Close the front of the sensor space on top of a skidder's cab. The space is 140 high, between the cab's ceiling and a removable roof plate. Its side walls' outer faces stand 625 left and right of the centre line. Use the panel's middle as origin.

It carries, all nearly flush with the outside because branches sweep over it:
- two cameras looking ahead, each with a 36 mm body and M6 screws 68 apart, under a flange 92 × 46;
- two work lamps, each with a body of 170 × 76 and M6 screws 204 apart, under a flange 228 × 96.

Two tubes that fend off branches lean on the panel through rubber buffers of 100 diameter. Each has one M16 bolt, at 560 left and right and 5 below the middle. Behind the panel, a 10 mm doubler of 100 diameter is welded on round each of these bolts, to spread the tubes' push. Tapped pads for the roof plate fill the top edge behind the panel from 410 to 470 on each side. We need 150 a year.

This is a laser-cut panel of 6 mm S235. At that thickness the M6 screws of cameras and lamps can be tapped straight into it, with no nuts to hold inside a closed space.

It is 140 high and 1,254 wide. That laps the ends of both side walls and leaves a 2 mm ledge on each side for the weld.

The cameras go next to the centre line, 55 to each side, so both see past the hood evenly. The lamps go at 270. Their flanges begin at 156 and the cameras' end at 101, which leaves 55 of solid plate between them. The lamps' bodies end at 355, clear of the roof pads at 410.

The camera holes are 37, and the lamp openings 172 × 78 with 6 mm corners, so each body has about 1 of play or less. The buffers' bolts get 17.5 holes, the usual clearance for M16. That is only 0.75 each way, and long welded tubes can stray by 3 or more. So the tubes must be welded in a jig that holds their buffers' threads 1,120 apart and at the right height; the rubber gives a little for the rest.

The model, in build123d:

```python
"""Roof front. The origin is the middle of its outer face, and the plate's thickness runs inward, to +Y."""

from math import atan2, tan
from build123d import *

def grid(us, vs):
    return [(u, v) for u in us for v in vs]


def both(*values):
    return [way * v for v in values for way in (-1, 1)]


def shifted(points, by):
    return [(p[0] + by[0], p[1] + by[1], *p[2:]) for p in points]


XZ = Plane.XZ
CUT = Mode.SUBTRACT
CLEARANCE = {3: 3.4, 4: 4.5, 6: 6.6, 8: 9, 10: 11, 12: 13.5, 16: 17.5, 20: 22, 24: 26, 30: 33}  # ISO 273, medium
GUARD = 10
SKIN = 6
CEILING_Z = 2920
FASCIA_HEIGHT = 140
FASCIA_Z = CEILING_Z + GUARD + FASCIA_HEIGHT / 2
ROOF = [(545, 625), (780, 720), (1865, 720), (2490, 388)]
CAMERA_D, CAMERA_SCREWS, LAMP_SIZE, LAMP_SCREWS = 36, grid(both(34), [0]), (170, 76), grid(both(102), [0])
FRONT_CAMERAS = both(55)
FRONT_LAMPS = both(270)
BUFFER, HEAD_PLATE_T = (100, 40), 15  # the risers meet the cab on rubber
RISER_HEAD = (ROOF[0][0] - SKIN - BUFFER[1] - HEAD_PLATE_T, -560, 2995)
RISER_TOP_BOLTS = grid(both(-RISER_HEAD[1]), [RISER_HEAD[2] - FASCIA_Z])


def turns(points, closed):
    """For each corner: its place, the ways in and out, and the angle that it turns to the left."""
    spots = [Vector(*p[:2]) for p in points]
    for k, spot in enumerate(spots):
        into, out = spot - spots[k - 1], spots[(k + 1) % len(spots)] - spot
        if not closed:
            into, out = (out if k == 0 else into), (into if k == len(spots) - 1 else out)
        into, out = into.normalized(), out.normalized()
        yield spot, into, out, atan2(into.cross(out).Z, into.dot(out))


def outline(points, r=0, mode=Mode.ADD, bevel=False):
    """Sketches a polygon. A point's third number rounds that corner, and r rounds the others."""
    ends, edges = [], []
    for p, (spot, into, out, angle) in zip(points, turns(points, True)):
        size = p[2] if len(p) > 2 else r
        back = size if bevel else size * tan(abs(angle) / 2)
        ends.append((spot - into * back, spot + out * back))
        if back and bevel:
            edges.append(Edge.make_line(*ends[-1]))
        elif back:
            edges.append(Edge.make_tangent_arc(ends[-1][0], into, ends[-1][1]))
    edges += [Edge.make_line(a[1], b[0]) for a, b in zip(ends, ends[1:] + ends[:1]) if (b[0] - a[1]).length > 1e-5]
    add(Face(Wire(edges)), mode=mode)


def panel(u0, v0, u1, v1, r=0, mode=Mode.ADD):
    outline([(u0, v0), (u1, v0), (u1, v1), (u0, v1)], r, mode)


def discs(d, points=((0, 0),), mode=Mode.ADD):
    with Locations(*points):
        Circle(d / 2, mode=mode)


def holes(d, points=((0, 0),)):
    discs(d, points, CUT)


def clear(thread, points):
    holes(CLEARANCE[thread], points)


def camera_seats(places, mode=CUT):
    for u in places:
        discs(CAMERA_D + 1, [(u, 0)], mode)
        discs(6, shifted(CAMERA_SCREWS, (u, 0)), mode)


def lamp_seats(places, mode=CUT):
    for u in places:
        panel(u - LAMP_SIZE[0] / 2 - 1, -LAMP_SIZE[1] / 2 - 1, u + LAMP_SIZE[0] / 2 + 1, LAMP_SIZE[1] / 2 + 1, 6, mode)
        discs(6, shifted(LAMP_SCREWS, (u, 0)), mode)


with BuildPart() as part:
    with BuildSketch(XZ):
        Rectangle(2 * ROOF[0][1] + 4, FASCIA_HEIGHT)
        camera_seats(FRONT_CAMERAS)
        lamp_seats(FRONT_LAMPS)
        clear(16, RISER_TOP_BOLTS)
    extrude(amount=-SKIN)

result = part.part
```
